- Lies between a drone's frame and the battery strapped beneath it. It stops the pack from sliding and from chafing on metal.
- Datum: the middle of the frame's flat underside. There is a 21 mm round window at the datum, and slots 3 mm wide cross the x axis at x = 14.5 and -14.5.
- Four screw heads, 4 mm across and 1.6 mm high, stand at x and y = ±10 mm.
- The strap runs down through slots at y = ±14.5 mm.
- Pack: 62 mm along x, 32 mm wide, 85 g, changed after every set. A crash can press it on with 50 N.
- 5,000 a year.

The pack must grip and must never rest on the screw heads. A strip of self-adhesive rubber does both, cut with a steel-rule die.

At 3 mm thick it stands 1.4 mm proud of the heads. It is 12 mm wide, so it runs between the two rows of heads with 2 mm free on each side and stays clear of the strap. Its length of 36 mm carries it 7.5 mm past the window at each end, where it sticks to the frame.

Only about 120 mm² of it is backed by metal. Under 50 N that is 0.4 MPa, which squeezes soft rubber by a few tenths of a millimetre, well short of the heads. The corners are rounded to 2 mm so that they don't peel when packs slide in and out.

The model, in CadQuery:

```python
"""Battery pad. z = 0 is the face that the battery touches; the frame's underside, the brief's datum, lies at z = 3."""

import cadquery as cq

GRIP_L, GRIP_W, GRIP_T, GRIP_CORNER = 36, 12, 3, 2  # the pad holds the battery clear of the stack screws' heads

result = (
    cq.Workplane("XY")
    .rect(GRIP_L, GRIP_W)
    .extrude(GRIP_T)
    .edges("|Z")
    .fillet(GRIP_CORNER)
)
```
